The sweeper's left side needs its main outer panel, from skirt to roof. Its mirror image is a separate drawing; this one is made 150 times a year.

x is from the middle, y rearward from the front axle, z from the ground. The outer face is x = 580; the steel frame's face is x = 575. The front cover ends at y = -125, the tail cover begins at y = 1,583, the skirts end at z = 535. The roof sheet, underside at z = 1,530, reaches out to x = 480 and needs a 40 mm lap.

Leave openings for a door (y = -472 to 444, up to z = 1,302), a water flap (y = 500 to 709, z = 1,009 to 1,186) and a hatch (y = 1,037 to 1,491, z = 823 to 1,197). A 20 mm camera looks out at y = 552, z = 1,435. The electronics need at least 80 cm² of vents above the door. Sun will heat the panel by 50 K.

One 2 mm sheet of 5052-H32 covers the whole side, so the panel itself has no joint for rain to enter. Its top edge is rolled inward to a 60 mm outside radius and runs on to x = 440, which gives the roof its 40 mm lap. The flat blank is about 1.1 × 1.7 m.

In the sun the aluminium outgrows the steel frame by about 1 mm at each end while the frame is still cool, and by 0.5 mm once it is as warm. With its inner face at 578 mm, the panel leaves 3 mm to the frame, room for an elastic bond that shears, by about a third of its thickness, instead of buckling the sheet.

The laser cuts all openings, 3 mm clear of door and lids and 6 mm on their hinge sides. The vents are two columns of nine slots, 104 × 5 mm, together about 93 cm². They end at z = 1,460, below the start of the bend at 1,470, so rolling doesn't distort them. The door cuts away the lower front, which leaves a long strip above it; it is floppy until bonded. Paint finishes it.

The model, in FreeCAD:

```python
"""Left flank."""

import math

import FreeCAD as App
import Part
from FreeCAD import Vector

HALF = 580  # half of the width over the panels
SKIN = 2
GAP, HINGE_GAP = 3, 6  # seams
BELT = 535
DOOR_TOP = 1305
ROOF = 1530
NOSE_SEAM = -475
BROW_SEAM = -125
DOOR_SEAM = 447
TAIL_SEAM = 1580
CORNER = 60
FLANK_CAMERA = (552, 1435)
FLANK_EDGE = 440
LOUVRE_Y, LOUVRE_Z, LOUVRE_SLOT, LOUVRE_PITCH, LOUVRE_ROWS = 98, 1408, (104, 5), (116, 12.5), 9
FLAP = (497, 715, 1006, 1189)  # y0, y1, z0, z1 of the water flap's opening
HATCH = (1031, 1494, 820, 1200)  # the same for the service hatch's opening

CUT_X, CUT_DEPTH = HALF - 2 * SKIN, 3 * SKIN  # the cutters reach past both sides of the skin


def window(y0, y1, z0, z1, radius):
    box = Part.makeBox(CUT_DEPTH, y1 - y0, z1 - z0, Vector(CUT_X, y0, z0))
    corners = [e for e in box.Edges if e.BoundBox.XLength > SKIN]
    return box.makeFillet(radius, corners)


def slot(y, z, length, width):
    r = width / 2
    a = length / 2 - r
    p1, p2 = Vector(CUT_X, y - a, z - r), Vector(CUT_X, y + a, z - r)
    p3, p4 = Vector(CUT_X, y + a, z + r), Vector(CUT_X, y - a, z + r)
    wire = Part.Wire([
        Part.LineSegment(p1, p2).toShape(),
        Part.Arc(p2, Vector(CUT_X, y + a + r, z), p3).toShape(),
        Part.LineSegment(p3, p4).toShape(),
        Part.Arc(p4, Vector(CUT_X, y - a - r, z), p1).toShape(),
    ])
    return Part.Face(wire).extrude(Vector(CUT_DEPTH, 0, 0))


side = 1

# section of the folded sheet, bent between flank and roof
front = BROW_SEAM + GAP
bend_x, bend_z = HALF - CORNER, ROOF - CORNER
outer_mid = CORNER * math.sqrt(0.5)
inner_mid = (CORNER - SKIN) * math.sqrt(0.5)
p1 = Vector(HALF, front, BELT + GAP)
p2 = Vector(HALF, front, bend_z)
p3 = Vector(bend_x, front, ROOF)
p4 = Vector(FLANK_EDGE, front, ROOF)
p5 = Vector(FLANK_EDGE, front, ROOF - SKIN)
p6 = Vector(bend_x, front, ROOF - SKIN)
p7 = Vector(HALF - SKIN, front, bend_z)
p8 = Vector(HALF - SKIN, front, BELT + GAP)
section = Part.Face(Part.Wire([
    Part.LineSegment(p1, p2).toShape(),
    Part.Arc(p2, Vector(bend_x + outer_mid, front, bend_z + outer_mid), p3).toShape(),
    Part.LineSegment(p3, p4).toShape(),
    Part.LineSegment(p4, p5).toShape(),
    Part.LineSegment(p5, p6).toShape(),
    Part.Arc(p6, Vector(bend_x + inner_mid, front, bend_z + inner_mid), p7).toShape(),
    Part.LineSegment(p7, p8).toShape(),
    Part.LineSegment(p8, p1).toShape(),
]))
panel = section.extrude(Vector(0, TAIL_SEAM - front, 0))

openings = [window(NOSE_SEAM, DOOR_SEAM + HINGE_GAP / 2, 0, DOOR_TOP, 5), window(*FLAP, 8), window(*HATCH, 8)]
for column in range(2):
    for row in range(LOUVRE_ROWS):
        y = LOUVRE_Y + (column - 0.5) * LOUVRE_PITCH[0]
        z = LOUVRE_Z + (row - (LOUVRE_ROWS - 1) / 2) * LOUVRE_PITCH[1]
        openings.append(slot(y, z, *LOUVRE_SLOT))
openings.append(Part.makeCylinder(10, CUT_DEPTH, Vector(CUT_X, *FLANK_CAMERA), Vector(1, 0, 0)))
panel = panel.cut(openings)
if side < 0:
    panel = panel.mirror(Vector(0, 0, 0), Vector(1, 0, 0))

result = panel
Part.show(result)
```
